Beside the table of a band saw a small gear motor turns the feed roller. It needs a hood against coolant, chips and knocks from bar that is being loaded.

Datum: the motor's axis at its flange face, with lengths counted towards its tail. The motor is 80 mm square and 84 mm long. In front of the flange, from -5 to 0 mm, sits a torque arm 90 mm wide that reaches 42 mm above the axis, with its upper corners rounded to 10 mm. A bearing block begins at -13 mm.

The hood fits into an upright steel channel, 126 mm wide inside, whose sides end 68.5 mm below the axis. Each side has two 6.6 mm holes for M6 screws, 78.5 mm below the axis, at -3 and 81 mm.

The motor's cable leaves at the tail. The hood must come off from outside, with the motor in place, and bear a hand leaning on it with 200 N. 400 a year.

An upturned U of 3 mm S235 covers the motor from above and from both sides. It is laser cut flat and its shoulders are rolled. It is 126 mm wide, to fit inside the channel, and 143 mm high, so its sides reach 20 mm down into the channel.

At 100 mm long it covers the motor and the torque arm and stops 2 mm before the bearing block. The ends are open; at the tail the cable comes out there.

The shoulders have an inside radius of 36 mm. That clears the torque arm's corners by 6 mm and leaves no sharp edge for a bar to catch on.

Nobody can hold nuts inside with the motor in place. Four 8 mm holes therefore centre M6 weld nuts on the inside, and the screws go in from outside.

Without any help from the rounded shoulders, a leaning hand gives 200 N x 123 / 4 / 150 mm³ = 41 MPa in the crown.

The part in CadQuery (millimetres):

```python
"""Roller hood. The motor's flange face is at x = -133 and its tail points to -x; z = 0 is the foot of the sides, 88.5 below the motor's axis."""

import cadquery as cq

HOOD_X0, HOOD_X1, HOOD_W, HOOD_Z0, HOOD_Z1, HOOD_SCREW_Z = -222, -122, 126, 464, 607, 474
HOOD_SCREW_XS = (HOOD_X0 + 8, HOOD_X1 - 8)


def arch(width, height, radius):
    """A block along x, standing on z = 0, with its two upper long edges rounded."""
    return (
        cq.Workplane("XY", origin=((HOOD_X0 + HOOD_X1) / 2, 0, 0))
        .box(HOOD_X1 - HOOD_X0, width, height, centered=(True, True, False))
        .edges("|X and >Z")
        .fillet(radius)
    )


WELD_NUTS = {6: (8, 0.75, 11, 5), 8: (10.5, 0.9, 14, 6.5), 10: (12.5, 1.15, 17, 8)}  # DIN 929: the plate's hole, the pilot's height, flats, height

t, r = 3, 36  # sheet thickness, inside bend radius
height = HOOD_Z1 - HOOD_Z0

hood = arch(HOOD_W, height, r + t).cut(arch(HOOD_W - 2 * t, height - t, r))

screw_holes = (
    cq.Workplane("XZ")
    .pushPoints([(x, HOOD_SCREW_Z - HOOD_Z0) for x in HOOD_SCREW_XS])
    .circle(WELD_NUTS[6][0] / 2)
    .extrude(HOOD_W, both=True)
)

result = hood.cut(screw_holes)
```
